This plate closes the top of a welded box beam that spans a lapping machine, and bears the air cylinder that lifts its upper plate. The beam's two side walls stand 174.6 apart. Their upper edge is level to 577 either side of the middle, then falls 17.3° to the end bars at 712.

From the middle of the beam, in x and y, it takes: a cylinder collar needing a 60 hole at the centre; the cylinder's 200 × 140 flange, with four M12 screws on 156 × 100; an M20 lamp at −445, 0; hose and cable grommets for 16 holes at −166, 28, at −144, 0 and at −264, 0; three switch leads, 6.5 across together, at 62, 30; a sliding pipe of 15.9 at −30, 66; and a 50 plug at 380, −52. The cylinder presses down with up to 4,400 N, indoors. 60 beams are built a year.

One plate, bent down at both shoulders, follows the walls from end to end and saves two cross welds. It is plasma-cut from S235 and bent to an inside radius of 20.

The cylinder sits between the walls, so the plate bends across 174.6. Taking a strip as long as the flange, less the 60 hole, the stress is 4,400 × 174.6/4 ÷ (140 × 15.88²/6) = 33 MPa. The thickness of 15.88 also gives the cylinder's M12 screws more than a diameter of thread, so no nuts are needed inside the closed box.

The sliding pipe has a 20 hole and so 2 free all round, and the switch leads share one of 10. All holes are drilled in the welded beam, because welding would shift them against the columns.

The part in CadQuery (millimetres):

```python
"""Beam top. Bent down at both shoulders."""

import math
import cadquery as cq

PLATE_13 = 12.7
PLATE_16 = 15.88
BEAM_H = 150
BEAM_W = 200
BEAM_END = 747
BEAM_END_H = 97
BEAM_SHOULDER = 577
BEAM_CORNER = 34.93
BEAM_INSIDE = BEAM_W - 2 * PLATE_13
BEAM_BEND = 20
COLLAR_WAY_D = 60
FEED_WAY_D = 20
BEACON_X = -445
BEACON_THREAD = 20
PLUG_AT = (380, -52)
PLUG_HOLE = 50
GROMMETS, GROMMET_HOLE = [(-166, 28), (-144, 0), (-264, 0)], 16
CYLINDER_BOLTS = (156, 100)
REED_WAY = (62, 30)
REED_WAY_D = 10
FEED_X = -26
FEED_TURN = 3.5
STANDPIPE_Y = 68


def corners(w, d):
    return [(sx * w / 2, sy * d / 2) for sx in (-1, 1) for sy in (-1, 1)]


turn = math.radians(FEED_TURN)
STANDPIPE_AT = (
    FEED_X * math.cos(turn) - STANDPIPE_Y * math.sin(turn),
    FEED_X * math.sin(turn) + STANDPIPE_Y * math.cos(turn),
)
BEAM_NECK, BEAM_SLOPE = BEAM_END - BEAM_CORNER, (BEAM_H - BEAM_END_H) / (BEAM_END - BEAM_SHOULDER)

# Right half of the bent sheet, top face then underside; z = 0 is the underside of the flat
bend = math.atan(BEAM_SLOPE)
neck_z = BEAM_END_H + BEAM_CORNER * BEAM_SLOPE - BEAM_H + PLATE_16
top = [(BEAM_SHOULDER, PLATE_16), (BEAM_NECK, neck_z)]
under = [
    (BEAM_NECK - PLATE_16 * math.sin(bend), neck_z - PLATE_16 * math.cos(bend)),
    (BEAM_SHOULDER - PLATE_16 * math.tan(bend / 2), 0),
]
right = top + under

part = (
    cq.Workplane("XZ")
    .polyline(right + [(-x, z) for x, z in reversed(right)])
    .close()
    .extrude(BEAM_INSIDE / 2, both=True)
)
part = part.faces("+Z").edges("|Y").fillet(BEAM_BEND + PLATE_16)
part = part.faces("-Z").edges("|Y").fillet(BEAM_BEND)

for places, d in (
    ([(0, 0)], COLLAR_WAY_D),
    (corners(*CYLINDER_BOLTS), 12),
    ([(BEACON_X, 0)], BEACON_THREAD),
    ([PLUG_AT], PLUG_HOLE),
    (GROMMETS, GROMMET_HOLE),
    ([REED_WAY], REED_WAY_D),
    ([STANDPIPE_AT], FEED_WAY_D),
):
    part = part.cut(cq.Workplane("XY").pushPoints(places).circle(d / 2).extrude(PLATE_16))

result = part
```
